- Closes one side of a robot's welded cabinet and carries the operator's controls. 200 a year.
- Opening: 470 × 606 mm, its middle 443 mm above the floor, true to about 2 mm.
- Posts: M4 threads 15 mm in from the outer face, at heights -280, -35 and 285 from the middle; screws go in from inside.
- Emergency stop on a 60 mm label and two buttons, all for 22 mm holes; the stop at least 600 mm above the floor.
- Isolator: 75 mm square front, 13 mm shaft hole, screws on 48 mm.
- Two vents: 149 mm square, 116 mm openings, screws on 105 mm.
- Pendant hanger: two M5, 80 mm apart. The pendant, 292 mm wide, spans 32 above to 150 below them; its lead enters behind it by an M16 gland.
- Mains cable: 32 mm grommet hole.
- Earth: an M5 weld stud for the earth wire on the inner face, 240 mm below the middle and 12 mm from it toward the stop's side.
- Gaps to the frame: packing strips, picked from 0.5 to 4 mm thick, go between the side flanges and the posts, and 3 mm foam strips on the top and bottom flanges.
- Dusty hall.

A flat sheet this size would drum and flex under a pushed button, so the panel is a tray of 1.5 mm steel with 22 mm flanges on all four sides. It is laser-cut and folded, and the earth stud, which the program leaves out, is welded on before the panel is powder coated. The stud's thread and seat stay free of powder.

At 466 × 602 mm it has 2 mm of room all round for the welded frame. The packing strips and the foam fill that gap, so the screws don't bend the flanges and dust stays out. The screws go through 5 mm holes in the side flanges, so none show outside.

The pendant hangs just above the vents, with its lead's hole hidden behind it. The isolator and the start button stand side by side above it, and the stop and the reset button form a column beside them. The stop is highest, 689 mm above the floor, and its label clears the pendant by at least 70 mm. The vents fill the lower half and the mains hole is near the bottom edge. The mains grommet snaps into its hole and needs no screws. Screw holes round it would lie outside its 36 mm rim and let dust in, so there are none.

IEC 60204-1 asks for the isolator and the buttons to be at least 600 mm above the floor. In one column under the stop, the isolator would end up at 465 mm and the start button at 551 mm, so they would miss it by 135 and 49 mm. That is why the pendant hangs low enough to leave room for both above it, at 683 mm. The reset button is at 620 mm. The isolator's front is at least 26 mm above the pendant, which leaves room to lift the pendant off its hanger. The isolator also keeps the start button away from the stop, so that a hand that goes for the stop doesn't land on start.

CAD program (CadQuery, mm):

```python
"""Control panel."""

import math
import cadquery as cq

DECK = 800  # the robot's seat on top of the cabinet, above the floor
CLEAR = {3: 3.4, 4: 4.5, 5: 5.5, 6: 6.6, 8: 9, 10: 11, 12: 13.5, 16: 17.5}


def corners(u, v, at=(0, 0)):
    return [(at[0] + a * u, at[1] + b * v) for a, b in ((1, 1), (-1, 1), (-1, -1), (1, -1))]


HALF = 275
TUBE = 40
TOP_T = 14
CLEAR_BELOW = 100
INSIDE = HALF - TUBE
OPENING_H = DECK - TOP_T - CLEAR_BELOW - 2 * TUBE
PANEL_GAP = 2
PANEL_H, SHEET, PANEL_DEPTH = OPENING_H - 2 * PANEL_GAP, 1.5, 22
PANEL_FIX = (15, (-280, -35, 285))
PANEL_HALF, FIX_HOLE = INSIDE - PANEL_GAP, 5


def flange(plane, half, length, height, t):
    """A flange folded up along one edge of the sheet; the inner radius is one thickness."""
    flat = half - 2 * t
    k = math.sqrt(0.5)
    return (
        cq.Workplane(plane)
        .moveTo(flat, 0)
        .threePointArc((flat + 2 * t * k, 2 * t * (1 - k)), (half, 2 * t))
        .lineTo(half, height)
        .lineTo(half - t, height)
        .lineTo(half - t, 2 * t)
        .threePointArc((flat + t * k, 2 * t - t * k), (flat, t))
        .close()
        .extrude(length / 2, both=True)
    )


def through(spots, d, t=SHEET):
    return cq.Workplane("XY").pushPoints(spots).circle(d / 2).extrude(t)


STOP_AT, RESET_AT, START_AT, ISOLATOR_AT = (174, 246), (174, 177), (-20, 240), (70, 240)  # all at least 157 above the middle, which is 600 above the floor
VENTS_AT = [(112, -121), (-112, -121)]
FAN_PITCH = 105
MAINS_AT = (-136, -253)
MAINS_D = 36
PENDANT_AT, PENDANT_LEAD_AT = (-44, 82), (-44, 8)  # below the isolator and the start button
HANGER_HALF = 40
HANGER_FIX = [(PENDANT_AT[0] + s * HANGER_HALF, PENDANT_AT[1] + 62) for s in (-1, 1)]
ISOLATOR_FIX = corners(24, 24, ISOLATOR_AT)

flat_w, flat_h = 2 * PANEL_HALF - 4 * SHEET, PANEL_H - 4 * SHEET
side_flange = flange("XZ", PANEL_HALF, flat_h, PANEL_DEPTH, SHEET)
end_flange = flange("YZ", PANEL_H / 2, flat_w, PANEL_DEPTH, SHEET)

sheet = (
    cq.Workplane("XY")
    .box(flat_w, flat_h, SHEET, centered=(True, True, False))
    .union(side_flange)
    .union(side_flange.mirror("YZ"))
    .union(end_flange)
    .union(end_flange.mirror("XZ"))
)

# Holes through both upright flanges
fix_z, fix_heights = PANEL_FIX
sheet = sheet.cut(
    cq.Workplane("YZ")
    .pushPoints([(v, fix_z) for v in fix_heights])
    .circle(FIX_HOLE / 2)
    .extrude(PANEL_HALF + 1, both=True)
)

for spots, d in [
    ([STOP_AT, RESET_AT, START_AT], 22.3),
    ([ISOLATOR_AT], 13),
    (ISOLATOR_FIX, CLEAR[4]),
    (VENTS_AT, 116),
    ([s for at in VENTS_AT for s in corners(FAN_PITCH / 2, FAN_PITCH / 2, at)], CLEAR[4]),
    ([MAINS_AT], MAINS_D - 4),
    (HANGER_FIX, CLEAR[5]),
    ([PENDANT_LEAD_AT], 16.2),
]:
    sheet = sheet.cut(through(spots, d))

result = sheet
```
